Closes the head of a small gripper, in which a solenoid and its leads lie open to the top and to both sides.

- Head: 26 mm wide, 57 long, 27 high, with its long top edges chamfered 0.8. Solid walls, 7 mm thick, close its two ends.
- M3 threads in its top: on the centre line, 3.5 mm from each end.
- M3 threads in its sides: one each, 3.5 mm from the rear end and 21 mm below the head's top.
- A set screw in the right side must be reachable once the cover is off.
- The head rises 50 mm and swings 58 degrees every 5 s. Splashes and splinters may reach it, and the solenoid gives off about 3 W.
- It is in the operator's view. We need 20 a year.

Only the top and two sides are open, so a U of folded sheet closes the head and needs no corner joints. I use 1 mm DC01, which folds cleanly to a 1 mm inner radius; the head's chamfers clear the bends. Powder coating keeps rust off and gives a clean look.

Inside it is 26.6 mm wide before coating, 0.3 clear on each side. Powder coating adds about 0.06 to 0.1 mm to each inner face; about 0.2 then stays clear on each side, and it slips on from above. With 0.1 on each side the coating would leave 0.04 at most, and the cover might jam or scrape. It is 57 mm long like the head, and 28 deep with its own top, so it ends level with the head's underside.

Four 3.4 mm holes match the threads: two on top, and one in each side at the rear. The sides carry no other openings, so the set screw stays covered in use. With the four screws out, the cover lifts off.

The model, in build123d:

```python
"""Head cover, drawn lying on its top, whose outer face is z = 0.

y counts from an axis 28 mm ahead of the head's rear end. BOX_Z, BOX_TOP and COVER_SIDE_Z are heights above
the machine's table with the cover in place; BOX_TOP is the cover's top, 1 mm above the head's own.
"""

from build123d import *

BOX_Z = 118
BOX_W = 26
BOX_FRONT = 29
BOX_REAR = -28
BOX_TOP = 146
BOX_WALL = 7
COVER_T = 1
COVER_SIDE_Z = 124
CLEAR = {3: 3.4, 4: 4.5, 5: 5.5, 6: 6.6, 8: 9, 10: 11}
X = Vector(1, 0, 0)
Z = Vector(0, 0, 1)
DOWN = (Align.CENTER, Align.CENTER, Align.MAX)
CUT = Mode.SUBTRACT


def holes(spots, out, d, depth, lead=0, point=False):
    """Holes that enter at the spots, in a face that looks along out."""
    with Locations(*[Plane(spot, z_dir=out) for spot in spots]):
        Cylinder(d / 2, depth, align=DOWN, mode=CUT)
        if lead:
            Cone(d / 2, d / 2 + lead, lead, align=DOWN, mode=CUT)
        if point:
            with Locations((0, 0, -depth)):
                Cone(0, d / 2, 0.3 * d, align=DOWN, mode=CUT)


def block(x0, x1, y0, y1, z0, z1, mode=Mode.ADD):
    with Locations(((x0 + x1) / 2, (y0 + y1) / 2, (z0 + z1) / 2)):
        Box(abs(x1 - x0), abs(y1 - y0), abs(z1 - z0), mode=mode)


def flange(a, b, t, height):
    """Folds a flange up from the edge a to b of a blank that lies on z = 0, to the left of that edge. The inner radius is t."""
    a, b = Vector(*a), Vector(*b)
    along = (b - a).normalized()
    with BuildSketch(Plane(b, x_dir=along.cross(Z), z_dir=-along)) as fold:
        with Locations((0, 2 * t)):
            Circle(2 * t)
            Circle(t, mode=CUT)
        Rectangle(2 * t, 2 * t, align=(Align.MIN, Align.MIN), mode=Mode.INTERSECT)
        with Locations((t, 2 * t)):
            Rectangle(t, height - 2 * t, align=(Align.MIN, Align.MIN))
    extrude(fold.sketch, (b - a).length, dir=-along)


t, half, deep = COVER_T, BOX_W / 2 + 0.3 - COVER_T, BOX_TOP - BOX_Z  # 0.3 clear on each side, of which powder coating takes up to 0.1
with BuildPart() as cover:  # lying on its top
    block(-half, half, BOX_REAR, BOX_FRONT, 0, t)
    flange((half, BOX_REAR), (half, BOX_FRONT), t, deep)
    flange((-half, BOX_FRONT), (-half, BOX_REAR), t, deep)
    holes([(0, BOX_FRONT - BOX_WALL / 2, t), (0, BOX_REAR + BOX_WALL / 2, t)], Z, CLEAR[3], t)
    holes([(BOX_W, BOX_REAR + BOX_WALL / 2, BOX_TOP - COVER_SIDE_Z)], X, CLEAR[3], 2 * BOX_W)

result = cover.part
```
